- Stands under the outer shoulder of a coil cradle and carries it down to the deck plate.
- Datum: the deck plate's top. The shoulder's flat underside is 98 mm above it.
- Two end plates stand 1,892 mm apart, and the wall closes the space between them. Five ribs meet its inner face at 310 mm pitch.
- Worst load: a 2 t coil set down on the shoulder by mistake, 19.6 kN over a length of 430 mm.
- Long welds on the deck plate would warp it, so they must be short and spaced.
- The plate below is not perfectly flat.
- Indoors, dust and splashes. 40 a year.

This is a strip in compression, so I cut it flat from 6 mm S235 by laser, 1,892 x 98 mm, to fit between end plates, deck and shoulder.

Its lower edge has 14 shallow reliefs, 70 mm long and 2 mm deep, at 130 mm pitch. The wall then stands on 60 mm lands, 66 mm at the two ends, and only these are welded. The reliefs show the welder where to stitch, and they keep the edge clear where the plate bulges.

A coil 430 mm long bears over at least three lands' worth of edge, about 180 mm. That gives 19.6 kN / (180 × 6 mm²) = 18 MPa. The ribs hold the wall upright every 310 mm, so 6 mm is stiff enough.

The part in CadQuery (millimetres):

```python
"""High cradle wall. X runs along it and Y is up; the origin is at its middle, so the deck plate's top lies at y = -49."""

import cadquery as cq

CRADLE_L = 1916
WALL_T = 6
RIB_T = 8
END_IN = 4
WINGS = {1: (98, 538), -1: (49, 453)}  # rise and reach of the wing on each side of the valley
STITCH_PITCH, STITCH_GAP, STITCH_RELIEF = 130, 70, 2  # edges that stand on the deck are relieved between their stitch welds
WALL_L = CRADLE_L - 2 * (END_IN + RIB_T)


def stitch_gaps(length):
    """The reliefs along an edge on the X axis, which has its middle at the origin."""
    count = int((length - STITCH_PITCH + STITCH_GAP) // STITCH_PITCH)
    return cq.Sketch().rarray(STITCH_PITCH, 1, count, 1).rect(STITCH_GAP, 2 * STITCH_RELIEF)


side = 1

rise = WINGS[side][0]
gaps = (
    cq.Workplane("XY", origin=(0, -rise / 2, 0))
    .placeSketch(stitch_gaps(WALL_L))
    .extrude(WALL_T, both=True)
)

result = cq.Workplane("XY").box(WALL_L, rise, WALL_T).cut(gaps)
```
